A 5.2 kg battery slides sideways into our indoor robot by hand, and it needs something to slide on and be guided by. Measure x from the pack's centre line, y from the robot's centre line (the pack enters from negative y) and z from the ground, in mm.

The pack is 103 wide with 4 mm corner radii, its underside at z 54. When home it reaches from y -272 to 62, where separate buffers stop it. Two cross walls face each other at x ±55, from y -160 to 160, and the part can be welded to them. It also passes through a side wall at y -160 to -166, in an opening 111 wide from z 51 to 134. The outer cover begins near y -302. People will rest the whole pack on the outer end before pushing. We build 500 robots a year.

A plain channel does the job: it carries the pack, steers it and closes the gap between the walls. I laser-cut and bend it from 3 mm S235. At 110 mm outside it fits between the cross walls for welding, and inside it leaves the pack 0.5 mm each side.

The floor's top is at z 54 and the sides rise 22 mm above it, enough to steer the pack while leaving most of the wall free. The inside bend radius is 3 mm, smaller than the pack's 4 mm corners, so the pack rests on the flat and not on the bends.

The channel runs from y -246 to 58. The outer 80 mm stand beyond the side wall, so the pack finds its guide before it enters the opening. A slot 256 × 62 mm in the floor saves weight and leaves a runner with 18 mm of flat along each side.

The part in CadQuery (millimetres):

```python
"""Battery tray."""

import cadquery as cq

TRAY_T = 3
TRAY_W = 110
TRAY_Y = (-246, 58)
TRAY_WALL = 22
TRAY_RIM = 24
BATTERY_Z = (54, 132)

length, middle = TRAY_Y[1] - TRAY_Y[0], sum(TRAY_Y) / 2

# Sheet bent with an inside radius of one thickness
channel = (
    cq.Workplane("XY", origin=(0, middle, BATTERY_Z[0]))
    .box(TRAY_W - 2 * TRAY_T, length, TRAY_WALL, centered=(True, True, False))
    .edges("|Y and <Z")
    .fillet(TRAY_T)
)
tray = (
    cq.Workplane("XY", origin=(0, middle, BATTERY_Z[0] - TRAY_T))
    .box(TRAY_W, length, TRAY_WALL + TRAY_T, centered=(True, True, False))
    .edges("|Y and <Z")
    .fillet(2 * TRAY_T)
    .cut(channel)
)

# the pack slides on the two runners beside this window
window = (
    cq.Workplane("XY", origin=(0, middle, BATTERY_Z[0] - 2 * TRAY_T))
    .slot2D(length - 2 * TRAY_RIM, TRAY_W - 2 * TRAY_RIM, 90)
    .extrude(3 * TRAY_T)
)

result = tray.cut(window)
```
